This swinging arm of a strap tensioner presses a toothed wheel onto the strap. Datum: pivot axis; x back, z up, y across. The strap slides in from -y, 46 mm below the pivot.

- Pivot shaft: 14 mm, locked by a 3 mm cross pin at y 43.
- Wheel shaft: x 25.4, z -29.2, in bushes of 18 mm outside at y -48 to -33 and 23 mm at y 36.5 to 46.5.
- Wheel: 35 mm across, y -32.6 to -3.4; loaded with 10.9 kN.
- The frame's wall stands between, y -3 to 7, locally to 12.6. Gear and handle fork fill y 13 to 36.
- A horn on the frame's wall stops the handle at the end of its return stroke: x -23.5 to -12.8, z -25 to -9.8, out to y 17.3.
- Two holding pawls: 6 mm pin at x -7.5, z -24, y 18 to 31; 3.4 kN.
- A spring presses down at x 25, z 16; a lever lifts from below, behind the frame's lug.
- An adjustable stop on the frame limits the downward swing.
- Outdoors; 3,000 yearly.

The wheel needs a bearing on each side of the frame, yet the strap must enter between. So a bridge over the frame joins a near plate to the first of two far walls, and the strap slides in under the near plate.

That shape is all walls and pockets, so it is investment cast in 42CrMo4 and toughened to 40 HRC. Each row of bores is then ground in line.

The near bush takes most of the load, 10.9 kN x 60.9 / 82 = 8.1 kN, so the near plate is 9 mm thick; the far walls are 5.2 and 4.6 mm. A front wall ties these two together and seats the pawl springs. Lugs bear the holding pin close to the pawls, which keeps its bending small.

A raised hub round the near bush keeps the wheel's teeth off the plate. An M5 screw through the sloping bridge is the adjustable stop. The middle wall is cut away where the frame is thick.

The model, in FreeCAD:

```python
"""Carrier."""

import math
import FreeCAD as App
import Part
from FreeCAD import Vector

MODULE = 1.75
SHIFT = 0.3
GEAR_W = 12
PINION_TEETH = 16
GEAR_TEETH, HUB_D = 27, 26
CENTRES, MESH_ANGLE = MODULE * ((PINION_TEETH + GEAR_TEETH) / 2 + 2 * SHIFT), -49
PIVOT_D = 14
LOBE_R = 16
END_PLAY = 0.4
CHAMFER = 0.5
LOCK_PIN_D, LOCK_Y, LOCK_BOSS_D = 3, 43, 20  # a cross pin locks the pivot shaft in the carrier
DRIVER_TURN = -30
BUSH_D = 18
BUSH_L = 15
FAR_BUSH_D = 23
FLANGE_D = 30
FLANGE_T = 1.5
HOLD_PIN_D = 6
SLIP, PRESS = 0.03, 0.005  # ground holes, over and under nominal: a dowel slips through the near cheek and is pressed into the far one
NEAR_PLATE = (-43, -34)
WALL = (-3, 7)
MID_WALL = (7.4, 12.6)
FORK = (13, 36)
FAR_WALL = (36.4, 41)
BOSS_R, NEAR_BOSS, FAR_BOSS = 14.5, -48, 46.5
GEAR_Y = sum(FORK) / 2
CHEEKS = (GEAR_Y - GEAR_W / 2 - END_PLAY, GEAR_Y + GEAR_W / 2 + END_PLAY)
EDGE_R = 1.2
SCREW_D = 5
BRIDGE_SLOPE = 28
BRIDGE_OUT = 27
BRIDGE_T = 9
BRIDGE_FRONT = 20.5
GAP_SCREW_ARM = 26
HANDLE_POSE = 20
SWING = 142.5
HORN_ARMS = (12, 18)
HORN_RADII = (5, 1.2)
HORN_HEEL = (-16.7, -22.5, 2.5)
HORN_ROOT_R = 2.5
HORN_GAP = 1.2
HOLD_W = 6
HOLD_HUB_R = 5.5
HOLD_YS = (GEAR_Y - HOLD_W / 2 - 0.1, GEAR_Y + HOLD_W / 2 + 0.1)  # two holding pawls side by side
HOLD_HEEL = 0.5
HOLD_ARM = 9.5
HOLD_SPRING = (4, 0.4, 7)


def polar(r, angle, about=(0, 0)):
    angle = math.radians(angle)
    return about[0] + r * math.cos(angle), about[1] + r * math.sin(angle)


AXLE = polar(CENTRES, MESH_ANGLE)
HOLD_PIN = (-7.5, -24)
HOLD_SEAT = (HOLD_PIN[0] + HOLD_HEEL - HOLD_SPRING[2], 0, HOLD_PIN[1] - HOLD_ARM)


def point(at, y=0):
    return Vector(at[0], y, at[1])


def outline(*circles):
    """The wire of a belt, run anticlockwise round circles (x, z, radius): a negative radius is hollow, none a corner."""
    circles = [(c[:2], c[2] if len(c) > 2 else 0) for c in circles]
    following = circles[1:] + circles[:1]
    spans = []
    for (a, ra), (b, rb) in zip(circles, following):
        dx, dz = b[0] - a[0], b[1] - a[1]
        out = math.degrees(math.atan2(dz, dx) + math.asin((ra - rb) / math.hypot(dx, dz))) - 90
        spans.append((out, polar(ra, out, a), polar(rb, out, b)))
    belt = []
    for (centre, r), (out, first, end), (next_out, start, _) in zip(following, spans, spans[1:] + spans[:1]):
        belt.append(Part.LineSegment(point(first), point(end)).toShape())
        if math.dist(end, start) > 1e-6:
            turn = (next_out - out) % math.copysign(360, r)
            middle = polar(r, out + turn / 2, centre)
            belt.append(Part.Arc(point(end), point(middle), point(start)).toShape())
    return Part.Wire(belt)


def slab(profile, near, far, edge=0):
    """A side profile between two faces across the tool, with rounded edges."""
    piece = Part.Face(profile).extrude(Vector(0, far - near, 0))
    if edge:
        piece = piece.makeFillet(edge, [e for e in piece.Edges if e.BoundBox.YLength < 0.01])
    return piece.translated(Vector(0, near, 0))


def disc(at, d, near, far, edge=0):
    circle = Part.Circle(point(at), Vector(0, 1, 0), d / 2)
    return slab(Part.Wire(circle.toShape()), near, far, edge)


def horn():
    """Its round corners, from the pivot: the handle's near cheek comes down on its top at the end of the return stroke."""
    turn = HANDLE_POSE + SWING
    top = [polar(LOBE_R + r, turn + 90, polar(arm, turn)) for arm, r in zip(HORN_ARMS, HORN_RADII)]
    return [HORN_HEEL, *[(*at, r) for at, r in zip(top, HORN_RADII)]]


def fillet_root(post, r):
    """A fillet where a post meets its wider foot."""
    post = post.removeSplitter()
    flats = [f for f in post.Faces if f.BoundBox.YLength < 0.01]
    step = sorted(flats, key=lambda f: f.CenterOfMass.y)[-2]
    root = [w for w in step.Wires if not w.isSame(step.OuterWire)][0]
    return post.makeFillet(r, root.Edges)


def rooted(circles, near, far, r):
    """A slab on a thin foot, with a fillet round its root at the near face."""
    foot = outline(*[(x, z, radius + r + 0.1) for x, z, radius in circles])
    post = slab(foot, near - 2, near).fuse(slab(outline(*circles), near - 1, far))
    return fillet_root(post, r)


def under_slope(z, r):
    """The circle at height z that touches the bridge's sloping back."""
    slope = math.radians(BRIDGE_SLOPE)
    return (BRIDGE_OUT - r - z * math.cos(slope)) / math.sin(slope), z, r


def horn_notch():
    """Room in the carrier for the frame's horn."""
    heel, back, _ = [(x, z, r + HORN_GAP) for x, z, r in horn()]
    room = [(-30, *heel[1:]), heel, back, (-30, 0, 1)]
    return rooted(room, MID_WALL[0], CHEEKS[0], HORN_ROOT_R - 1).cut(disc((0, 0), 2 * LOBE_R, 0, FORK[1]))


def countersunk(at, y, d, lead, depth):
    """A hole's cutter with a 90 degree lead-in, from y across the tool: a negative depth runs towards the near side."""
    start, along = point(at, y), Vector(0, math.copysign(1, depth), 0)
    r = d / 2 + lead
    return Part.makeCylinder(d / 2, abs(depth), start, along).fuse(Part.makeCone(r, 0, r, start, along))


def carrier_casting():
    ax, az = AXLE
    crest, tail = under_slope(LOBE_R - 10, 10), under_slope(0, 3)
    front, waist = [(-24.5, -12, -10), (-8, -27, 11), (-2, -44, 9)], (60.5, -24, -20)
    plate = outline((0, 0, LOBE_R), (4, -24, -7), (ax, az, BOSS_R), waist, tail, crest)
    carrier = slab(plate, *NEAR_PLATE, EDGE_R)

    boss = disc(AXLE, 2 * BOSS_R - 1, NEAR_BOSS, NEAR_PLATE[0] + 2, EDGE_R)
    boss = boss.fuse(disc(AXLE, 2 * BOSS_R + 4.5, NEAR_PLATE[0], NEAR_PLATE[0] + 2))
    boss = fillet_root(boss, 2.5).common(slab(plate, NEAR_BOSS, 0))
    carrier = carrier.fuse(boss)
    carrier = carrier.fuse(disc(AXLE, HUB_D, NEAR_PLATE[1], NEAR_BOSS + BUSH_L))  # keeps the feedwheel's teeth off the plate

    bridge = outline((BRIDGE_FRONT + 1, 9.7, 1), (44, 2, 5), tail, crest, (BRIDGE_FRONT + 3, LOBE_R - 3, 3))
    carrier = carrier.fuse(slab(bridge, NEAR_PLATE[0] + 2, MID_WALL[0] + 2))
    carrier = carrier.fuse(slab(outline((0, 0, LOBE_R), *front, tail, crest), *MID_WALL, EDGE_R))
    carrier = carrier.fuse(slab(outline((0, 0, LOBE_R), *front, (ax - 3, az - 5, 22)), *FAR_WALL, EDGE_R))
    carrier = carrier.fuse(disc(AXLE, FLANGE_D + 3, FAR_WALL[0] + 2, FAR_BOSS, EDGE_R))
    carrier = carrier.fuse(disc((0, 0), LOCK_BOSS_D, FAR_WALL[0] + 2, FAR_BOSS, EDGE_R))

    # Front wall: its pockets seat the holding springs, and its thick foot ties the far wall to the rest
    front_wall = outline((-14.2, -15.3, 1), *front[1:], (2, -52.1), (2, -46), (-2.5, -41.5, 1.5), (-6.5, -36, -2.5), (-4, -26, -9.9), (-12.8, -16.3, 1))
    carrier = carrier.fuse(slab(front_wall, MID_WALL[1] - 2, FAR_WALL[0] + 2))
    lug = outline((*HOLD_PIN, HOLD_HUB_R), (-14.5, HOLD_PIN[1] + HOLD_HUB_R), (-14.5, HOLD_PIN[1] - HOLD_HUB_R))
    for near, far in (MID_WALL[1] - 1, CHEEKS[0]), (CHEEKS[1], FAR_WALL[0] + 1):
        carrier = carrier.fuse(slab(lug, near, far))  # they bear the pin close to the holding pawls
    carrier = carrier.removeSplitter()

    carrier = carrier.cut(horn_notch())
    room = outline((-1, -60), (60, -60), (60, -4), (28, -19, 15), (19, -33, 20))
    carrier = carrier.cut(slab(room, WALL[1], FORK[0]))  # room for the frame's thick part
    for y in HOLD_YS:
        seat = Vector(*HOLD_SEAT) + Vector(0, y, 0)
        carrier = carrier.cut(Part.makeCylinder(HOLD_SPRING[0] / 2 + 0.3, 6, seat, Vector(1, 0, 0)))
    return carrier


carrier = carrier_casting()
carrier = carrier.cut(countersunk((0, 0), NEAR_PLATE[0], PIVOT_D, CHAMFER, FAR_BOSS - NEAR_PLATE[0] + 1))

lock_pin = Part.makeCylinder(LOCK_PIN_D / 2, LOCK_BOSS_D + 2, Vector(0, 0, -LOCK_BOSS_D / 2 - 1))
lock_pin.rotate(Vector(0, 0, 0), Vector(0, 1, 0), -DRIVER_TURN)
lock_pin.translate(Vector(0, LOCK_Y, 0))
carrier = carrier.cut(lock_pin)

carrier = carrier.cut(disc(HOLD_PIN, HOLD_PIN_D + SLIP, MID_WALL[0], CHEEKS[0]))
carrier = carrier.cut(disc(HOLD_PIN, HOLD_PIN_D - PRESS, CHEEKS[1], FAR_WALL[1]))

for d, lead, y, depth in (BUSH_D, CHAMFER, NEAR_BOSS, 20), (FAR_BUSH_D, FLANGE_T, FAR_BOSS, -20):
    carrier = carrier.cut(countersunk(AXLE, y, d, lead, depth))

gap_screw = Part.makeCylinder(SCREW_D / 2, BRIDGE_T + 2, Vector(GAP_SCREW_ARM, 0, BRIDGE_OUT), Vector(0, 0, -1))
gap_screw.rotate(Vector(0, 0, 0), Vector(0, 1, 0), BRIDGE_SLOPE)
carrier = carrier.cut(gap_screw)

result = carrier.removeSplitter()
Part.show(result)
```
